The head of a reception robot is a thin moulded shell that needs holding at the sides. On its right, one piece shall hold the shell, house a loudspeaker and look like an ear. 40 a year.

Distances run outward from a frame plate inside the head, along the ear's axis.

- Plate: three M4 nuts at 15 mm radius and a 9 mm hole for the speaker's 3 mm lead in the middle. The hole's rubber bush, with a 7 mm bore, reaches on through the pod's floor.
- Shell: 3.5 mm thick, outer face at about 55 mm on the axis, curved with a radius of about 176 mm, with a 50 mm hole.
- Cap: 96 mm across, meeting the pod at 65 mm. Six snap fingers stand at 45.3 mm radius; their beads reach 46.3 mm radius, 4 to 7 mm inward of the joint. Three posts at 24 mm radius end at the joint and keep the speaker in its seat.
- Speaker: 50 mm flange, 3 mm thick; body 42 mm across and 20 mm deep. It wants a closed box behind it.
- Load: a 40 N push on the head, all on this side.

Holding the shell and boxing in the speaker can be done by one hollow stem. The curved drum round it would need a complex mould, so I print the pod in PA12, then fill and paint it.

The stem is 49.6 mm across and passes the shell's hole with 0.2 mm all round, which locates the head. It reaches the frame plate, where a 4 mm floor takes three M4 screws and the speaker's lead. Its 44 mm bore is the speaker's box, and a 50.4 mm seat, 3 mm deep, takes the flange. The bush in the floor alone would leave 2 mm open all round the lead, so once the lead is through, the bush is filled with soft sealant, which closes the box.

A 40 N push acts about 53 mm from the plate and makes 2.1 Nm. The stem's section is 4,560 mm³, so the stress is about 0.5 MPa.

The drum is 96 mm across and follows the shell with a 2 mm gap, so that it stands clear of the paint at rest. Along the stem only soft grommets at the face hold the shell, so a hard sideways push can close the gap until the drum stops it; 1 mm felt, stuck on the drum's back, spares the paint then. It is hollowed to 2.5 mm walls. A groove inside its mouth, from 4 to 7.5 mm deep, catches the cap's beads.

The part in CadQuery (millimetres):

```python
"""Right ear pod, drawn in its place on the robot: the origin is on the floor under the robot's middle, Z is up and -Y ahead. The frame plate's face is at x = -121, and outward is -X."""

import math
import cadquery as cq

GAP = 0.4  # between printed and cut pieces
SHELL_GAP = 2  # at least, where a moulded shell laps another piece
HEAD = ((127, 880), (139, 899), (161, 947), (176, 1018), (164, 1084), (143, 1123), (112, 1161), (66, 1193), (0, 1208))
EAR_Y = -10
EAR_Z = 1013
EAR_D = 96
EAR_SEAM = 186
EAR_HOLE_D = 50


def polar(radius, angle):
    """The spot at that angle from a plane's own -Y toward its +X; on the ear's plane, angle 0 points down."""
    a = math.radians(angle)
    return radius * math.sin(a), -radius * math.cos(a)


CLEAR = {2.5: 2.9, 3: 3.4, 4: 4.5, 5: 5.5, 6: 6.6}  # clearance holes
LEAD_HOLE_D = 9  # its bush is filled with soft sealant round the lead, to close the speaker's box
HEAD_PLATE_X = 121
EAR_SCREWS = [polar(15, 120 * k) for k in range(3)]
SPEAKER_D, SPEAKER_T, EAR_WALL, EAR_FLOOR, EAR_BEAD = 50, 3, 2.5, 4, 0.8


def mouth(depth=0):
    """A plane at that depth behind the pod's mouth, that looks inward along +X."""
    return cq.Workplane("YZ", origin=(depth - EAR_SEAM, EAR_Y, EAR_Z))


def turned(rows, inset):
    """The solid that the smooth line through rows of (radius, height), moved inward by inset, sweeps about the upright axis."""
    points = [cq.Vector(*row) for row in rows]
    line = cq.Edge.makeSpline(points, tangents=[(points[1] - points[0]).normalized(), cq.Vector(-1, 0)], scale=False)
    moved = []
    for k in range(31):
        p, t = line.positionAt(k / 30), line.tangentAt(k / 30)
        moved.append((p.x - t.y * inset, p.y + t.x * inset))
    ends = [line.tangentAt(s) for s in (0, 1)]
    return (
        cq.Workplane("XZ")
        .moveTo(0, moved[0][1])
        .lineTo(*moved[0])
        .spline(moved[1:], tangents=[(t.x, t.y) for t in ends], scale=False, includeCurrent=True)
        .close()
        .revolve(360, (0, 0, 0), (0, 1, 0))
    )


def make_right_ear_pod():
    """A drum on the head whose stem passes the shell and is screwed to the head plate; the stem is the speaker's box."""
    radius = EAR_D / 2
    stem = EAR_SEAM - HEAD_PLATE_X
    room = (
        mouth()
        .circle(radius - EAR_WALL)
        .circle(SPEAKER_D / 2 + 3.5)
        .extrude(30)
        .cut(turned(HEAD, -SHELL_GAP - EAR_WALL))
    )
    # groove for the cap's beads
    groove = mouth(4).circle(radius - EAR_WALL + EAR_BEAD + 0.2).circle(radius - EAR_WALL - 1).extrude(3.5)
    return (
        mouth()
        .circle(radius)
        .extrude(40)
        .faces("<X")
        .edges()
        .chamfer(0.8)
        .cut(turned(HEAD, -SHELL_GAP))
        .cut(room)
        .union(mouth().circle((EAR_HOLE_D - GAP) / 2).extrude(stem))
        .faces(">X")
        .edges()
        .chamfer(1)
        .cut(mouth().circle((EAR_HOLE_D - 2 * EAR_WALL - 1) / 2).extrude(stem - EAR_FLOOR))
        .cut(mouth().circle((SPEAKER_D + GAP) / 2).extrude(SPEAKER_T))
        .cut(mouth(20).pushPoints(EAR_SCREWS).circle(CLEAR[4] / 2).extrude(stem))
        .cut(mouth().circle(LEAD_HOLE_D / 2).extrude(stem))
        .cut(groove)
    )


result = make_right_ear_pod()
```
